One post carries the whole camera lift of a 74 kg inspection robot. It is lowered through a 75 mm opening in the robot's shell and bolted to the deck.

Heights are from the deck's top, on the post's axis. Angles run from straight ahead toward the left.
- Deck: 8 mm plate with a 32 mm centre hole, six 9 mm holes on a 58 mm circle, the first at 0°, and a 6 mm pin hole and slot on the same circle at 30° and 210°. Screws come from below.
- Lift housing: flat foot at height 238, four M6 threads on a 30 mm circle, the first at 45°, two 6 mm pin holes on a 54 mm circle at 0° and 180°, and an 18 mm cable hole.
- Three leads of 6, 6 and 3 mm, with 10 mm plugs, run up inside.
- A cover with a 73 mm bore, from height 203 to 214, must be sealed against rain.
- Load: 190 N of weight. A push at the raised head tips the robot at about 100 N, which gives 135 N m at the post's foot.
- Quantity: 100 a year.

Strength is easy here; what matters is a post that stands square and doesn't sway. I turn it from 6061 bar, so its seats and grooves share one axis, then drill and powder coat it.

Both ends are 72 mm across, 3 mm under the shell's opening. The foot has room for six M8 threads on the 58 mm circle, and is 24 mm tall for threads 15 mm deep. Between the ends the post narrows to 50 mm outside with a 42 mm bore. That 4 mm wall sees 135 N m / 6,160 mm³ = 22 MPa at the tipping push.

The top is closed by a 12 mm cap with an 18 mm cable hole. The four M6 screws go up through the bore and clamp the lift's foot from inside, with their heads out of the rain. The joint itself lies 24 mm above the cover's bore and has no seal, so water can creep in to the screws and down the cable hole. The lift's foot must be bedded in flange sealant when it is screwed on.

A groove 68 mm across, near height 208, takes a 3 mm O-ring that closes the gap to the cover. Pressed pins at both ends set the lift's direction.

The model, in build123d:

```python
"""Column. Z is the height over the floor: the deck's top, from which the brief counts, lies at 307 mm."""

import math
from build123d import *

PITCH = {2: 0.4, 3: 0.5, 4: 0.7, 5: 0.8, 6: 1, 8: 1.25, 10: 1.5}  # ISO metric coarse
CLEAR = {2: 2.4, 3: 3.4, 4: 4.5, 5: 5.5, 6: 6.6, 8: 9}  # ISO 273 medium
DRIVE_PIN_D = 6
DRIVE_PIN_L = 12
LEAD_IN = 0.5  # chamfer on seats and shaft ends
DRILL_POINT = 0.3  # of the diameter, at 118 degrees


def polar(r, angle):
    return r * math.cos(math.radians(angle)), r * math.sin(math.radians(angle))


def ring(pcd, count, start=0):
    return [polar(pcd / 2, start + 360 * k / count) for k in range(count)]


DECK_Z = 299
DECK_T = 8
DECK_TOP = DECK_Z + DECK_T
PLINTH_STEP = 522
COLUMN_D = 72
COLUMN_WAIST = 50
COLUMN_BORE = 42
COLUMN_TOP = 545
COLUMN_CAP = 12
COLUMN_FOOT, COLUMN_BOLTS, COLUMN_TOP_BOLTS = 24, ring(58, 6, 0), ring(30, 4, 45)
COLUMN_DOWELS, COLUMN_TOP_DOWELS = ring(58, 2, 30), ring(54, 2)
COLUMN_CABLE_D = 18
COLUMN_GROOVE_D = 68
COLUMN_GROOVE_Z = (513, 516.8)
PLANES = {"z": Plane.XY, "y": Plane.XZ, "x": Plane.YZ}  # spots are (x, y), (x, z) and (y, z)
WAYS = {"x": Vector(1, 0, 0), "y": Vector(0, 1, 0), "z": Vector(0, 0, 1)}


def point(spot, level, axis="z"):
    return PLANES[axis].from_local_coords(spot) + WAYS[axis] * level


def polygon(points, r=0):
    with BuildSketch(mode=Mode.PRIVATE) as sketch:
        with BuildLine():
            FilletPolyline(*points, radius=r, close=True) if r else Polyline(*points, close=True)
        make_face()
    return sketch.sketch


def discs(spots, d):
    with BuildSketch(mode=Mode.PRIVATE) as sketch:
        with Locations(*spots):
            Circle(d / 2)
    return sketch.sketch


def laid(shape, level, axis="z"):
    return Pos(WAYS[axis] * level) * (PLANES[axis].location * shape)


def pad(shape, a, b, axis="z", mode=Mode.ADD):
    """Extrudes a sketch from level a to level b."""
    return extrude(laid(shape, a, axis), amount=b - a, dir=WAYS[axis], mode=mode)


def pocket(shape, a, b, axis="z"):
    pad(shape, a, b, axis, Mode.SUBTRACT)


def bore(spots, d, a, b, axis="z"):
    pocket(discs(spots, d), a, b, axis)


def tapped(spots, m, a, b, axis="z", blind=True):
    """A thread from level a to level b; a blind one is drilled deeper for the tap's lead."""
    bore(spots, m, a, b, axis)
    if blind:
        bore(spots, round(m - PITCH[m], 1), b, b + math.copysign(2 * PITCH[m], b - a), axis)


def reamed(spots, d, a, b, axis="z"):
    """A blind dowel hole from level a to level b, and the drill's point under it."""
    bore(spots, d, a, b, axis)
    add([Solid.make_cone(d / 2, 0, DRILL_POINT * d, Plane(point(s, b, axis), z_dir=WAYS[axis] * math.copysign(1, b - a))) for s in spots], mode=Mode.SUBTRACT)


def turned(*corners, mode=Mode.ADD):
    """Revolves corners (diameter, z) about Z; a third number chamfers that corner."""
    spots, points = [Vector(c[0] / 2, c[1]) for c in corners], []
    for k, (spot, corner) in enumerate(zip(spots, corners)):
        beside = (spots[k - 1], spots[(k + 1) % len(spots)])
        points += [spot + (other - spot).normalized() * corner[2] for other in beside] if len(corner) > 2 else [spot]
    revolve(laid(polygon(points), 0, "y"), Axis.Z, mode=mode)


foot, neck, (low, high) = DECK_TOP + COLUMN_FOOT, PLINTH_STEP - 14, COLUMN_GROOVE_Z
with BuildPart() as column:
    turned((COLUMN_BORE, DECK_TOP), (COLUMN_D, DECK_TOP, LEAD_IN), (COLUMN_D, foot, 2), (COLUMN_WAIST, foot),
           (COLUMN_WAIST, neck - 26), (COLUMN_D, neck), (COLUMN_D, COLUMN_TOP, 1), (COLUMN_CABLE_D, COLUMN_TOP), (COLUMN_CABLE_D, COLUMN_TOP - COLUMN_CAP), (COLUMN_BORE, COLUMN_TOP - COLUMN_CAP))
    turned((COLUMN_GROOVE_D, low), (COLUMN_D + 1, low), (COLUMN_D + 1, high), (COLUMN_GROOVE_D, high), mode=Mode.SUBTRACT)
    tapped(COLUMN_BOLTS, 8, DECK_TOP, DECK_TOP + 15)
    bore(COLUMN_TOP_BOLTS, CLEAR[6], COLUMN_TOP, COLUMN_TOP - COLUMN_CAP)
    reamed(COLUMN_DOWELS, DRIVE_PIN_D, DECK_TOP, DECK_TOP + DRIVE_PIN_L / 2 + 1)
    reamed(COLUMN_TOP_DOWELS, DRIVE_PIN_D, COLUMN_TOP, COLUMN_TOP - DRIVE_PIN_L / 2 - 1)

result = column.part
```
